Two drum-shaped air cleaners decorate the stern of a 1/16 model tank. A short pipe leaves each one and heads down toward the engine deck.

- It plugs into a 4.0 mm hole, square to the drum's skin, in a wall 1.4 mm thick. The hole's axis is level while the panel below stands upright. On the tank, panel and drum lean aft by 7°, and the axis rises by 5.7° toward the panel.
- It should look like a bright metal pipe, 5 to 6 mm across, that ends in a clamped hose.
- The top edge of an upright panel crosses beneath it, 9 mm below the hole's axis. Along that axis the panel lies 8.7 to 13 mm from the skin. The pipe passes over it without touching.
- No load but knocks and handling; used outdoors.
- 6,000 a year.

This is an ornament that gets knocked, so it is a solid zinc die casting, chrome-plated. Its bend lies in one plane. The die parts there, and no core is needed.

A 3.8 mm spigot, 2.5 mm long, passes right through the wall. Copper, nickel and chrome for outdoor use add about 0.03 mm a side, which brings it to about 3.86 mm and leaves 0.07 mm for glue all round. A closer spigot of 3.94 mm would come out of the plating at 4.0 mm, the size of the hole, with no room for glue. The pipe is 5.5 mm thick. It runs straight for 1.5 mm, bends down by 30° on a 6 mm radius and goes on for 7 mm. A 6.1 mm collar makes the hose clip, and a 4.2 mm end of 7 mm follows it.

The 30° dip, 24° below true level on the tank, points the pipe at the deck and still carries it over the panel's edge, with more than 0.5 mm to spare.

CAD program (FreeCAD, mm):

```python
"""Air pipe. Its origin lies on the drum's skin; it runs out along x and bends down."""

import math

import FreeCAD as App
import Part
from FreeCAD import Vector

PLAY = 0.1  # round the spigot as cast: plating takes 0.03, glue the rest
PIPE_DIP = 30
PIPE_D = 5.5
PIPE_SPIGOT = 4

stub, bend = 1.5, 6
dip = math.radians(PIPE_DIP)
outward = Vector(math.cos(dip), 0, -math.sin(dip))
elbow = Vector(stub + bend * math.sin(dip), 0, -bend * (1 - math.cos(dip)))
end = elbow + outward * 7

pipe = Part.makeCylinder(PIPE_D / 2, stub, Vector(0, 0, 0), Vector(1, 0, 0))
section = Part.Face(Part.Wire(Part.makeCircle(PIPE_D / 2, Vector(stub, 0, 0), Vector(1, 0, 0))))
curve = section.revolve(Vector(stub, 0, -bend), Vector(0, 1, 0), PIPE_DIP)
straight = Part.makeCylinder(PIPE_D / 2, 7, elbow, outward)

outlet = Part.makeCylinder(2.1, 7.5, end, outward)
clip = Part.makeCylinder(PIPE_D / 2 + 0.3, 2 * 0.5, end - outward * 0.5, outward)  # hose clip
spigot = Part.makeCylinder(PIPE_SPIGOT / 2 - PLAY, 2.5, Vector(0, 0, 0), Vector(-1, 0, 0))

result = pipe.multiFuse([curve, straight, outlet, clip, spigot]).removeSplitter()
Part.show(result)
```
